Thirty-six times a year we need a pin that joins a hydraulic cylinder's rod end to a fork on an underwater arm. From the middle of the fork, its two lugs run from 8.5 to 28 mm on each side and are reamed to 20 mm. The rod end between them is 16 mm wide with a 20 mm bore, and swings through up to about 135°. The cylinder pushes with up to 51 kN. A 28 mm washer, held by an M6 screw, closes the far side. The joint works in sea water and is taken apart on deck with hand tools.

Bending sizes this pin more than shear. Two shear planes share 51 kN at about 82 MPa. If each lug bears evenly along its length, the bending moment is 25.5 kN × 14.25 mm, which gives about 470 MPa. That rules out ordinary 316, so the pin is turned from 17-4PH with a yield of 725 MPa, then passivated.

The shank is 19.95 mm across and slides into the reamed lugs by hand. A 28 mm head, 4 mm thick, stops it on one side. The shank is 56.2 mm long, 0.2 mm more than the fork's width, so the washer tightens against the pin and does not squeeze the lugs. An M6 thread 14 mm deep in the tip takes the washer's screw, and a small lead-in helps the pin find the second lug.

The shank turns freely in the lugs, so with a smooth round head the pin could spin while the M6 screw is tightened or undone. A hexagon socket in the head, 8 mm across flats and 5 mm deep, takes a second key that holds it still. The socket reaches only 1 mm into the shank, far from the middle of the pin, where the bending is greatest.

The part in CadQuery (millimetres):

```python
"""Rod pin: z runs along it toward the head, whose seat is at z = 0, 28 mm from the middle of the fork."""

import math
import cadquery as cq

PITCH = {6: 1}
RUN = 0.05
EDGE = 0.5
EYE_LUG = (8.5, 28)
ROD_PIN = 20
ROD_PIN_HEAD = (28, 4)
ROD_PIN_SOCKET = (8, 5)  # across flats, depth


def tapped(body, at, d, depth):
    """Cuts a blind tapped hole and its pilot drilling upward from a point."""
    pitch = PITCH[d]
    thread = cq.Workplane("XY", origin=at).circle(d / 2).extrude(depth)
    pilot = cq.Workplane("XY", origin=at).circle((d - pitch) / 2).extrude(depth + 2 * pitch)
    return body.cut(thread).cut(pilot)


def shank(d, length, hole=0):
    """Profile of a pin from z = -length to 0 with a lead-in at its tip."""
    return [(hole / 2, -length), (d / 2 - EDGE, -length), (d / 2, EDGE - length), (d / 2, 0)]


(head_d, head_t), length = ROD_PIN_HEAD, 2 * EYE_LUG[1] + 0.2
pin = (
    cq.Workplane("XZ")
    .polyline([*shank(ROD_PIN - RUN, length), (head_d / 2, 0), (head_d / 2, head_t - 1), (head_d / 2 - 1, head_t), (0, head_t)])
    .close()
    .revolve(360, (0, 0, 0), (0, 1, 0))
)
pin = tapped(pin, (0, 0, -length), 6, 14)

# a key here holds the pin while its screw is turned
socket = (
    cq.Workplane("XY", origin=(0, 0, head_t))
    .polygon(6, ROD_PIN_SOCKET[0] / math.cos(math.pi / 6))
    .extrude(-ROD_PIN_SOCKET[1])
)
result = pin.cut(socket)
```
